- 1,800 a year: the bearing in every hinge of a body-powered prosthetic hand.
- Fits a 4.5 mm H7 eye in a stainless link 3.8 mm thick, and must stay in it.
- Runs on a hardened 3.45 mm pin that stands 4.4 mm out of the next link.
- The two links' faces are 0.4 mm apart and must never rub, stainless on stainless.
- On the far side a screw head, 5.4 mm across, sits on the pin's end. It may touch the bearing but not the link.
- Slow swinging, about 500 times a day, with up to 650 N for a moment at the end of travel.
- Sweat, washing, hardly any oil.

Slow motion, high load and little oil suit a plain bearing in phosphor bronze, which doesn't gall on stainless. The bore is 3.5 mm and bears over 4 mm, so 650 N gives 650 / 14 = 46 MPa, briefly and almost at rest.

The outside is 4.53 mm, a 0.03 mm press in the eye. Its leading end tapers over 0.4 mm so that it starts straight.

A flange 5.6 mm across and 0.4 mm thick fills the gap between the links, so one piece takes both the radial load and the side load.

The total length is 4.3 mm, where flange and link add up to 4.2. The far end thus stands 0.1 mm proud, and the screw's head runs on bronze. I turn and ream it from bar in one holding, then part it off and face the flange.

The part in CadQuery (millimetres):

```python
"""Bush. The face of its flange is at z = 0."""

import cadquery as cq

BAR_T = 3.8
GAP = 0.4
LEAD_IN = 0.3
HINGE_BORE, EYE_BORE, PRESS = 3.5, 4.5, 0.03  # both bores are reamed H7; the bush's outside is PRESS larger than its eye
BUSH_L, BUSH_FLANGE_D, BUSH_TAPER, BUSH_TAPER_L = GAP + BAR_T + 0.1, 5.6, 0.1, 0.4  # it stands proud, so that the screw's head runs on bronze

inner, outer = HINGE_BORE / 2, (EYE_BORE + PRESS) / 2
bush = (
    cq.Workplane("XZ")
    .polyline([
        (inner + LEAD_IN, 0), (BUSH_FLANGE_D / 2, 0), (BUSH_FLANGE_D / 2, GAP), (outer, GAP), (outer, BUSH_L - BUSH_TAPER_L),
        (outer - BUSH_TAPER, BUSH_L), (inner, BUSH_L), (inner, LEAD_IN),
    ])
    .close()
    .revolve(360, (0, 0, 0), (0, 1, 0))
)

result = bush
```
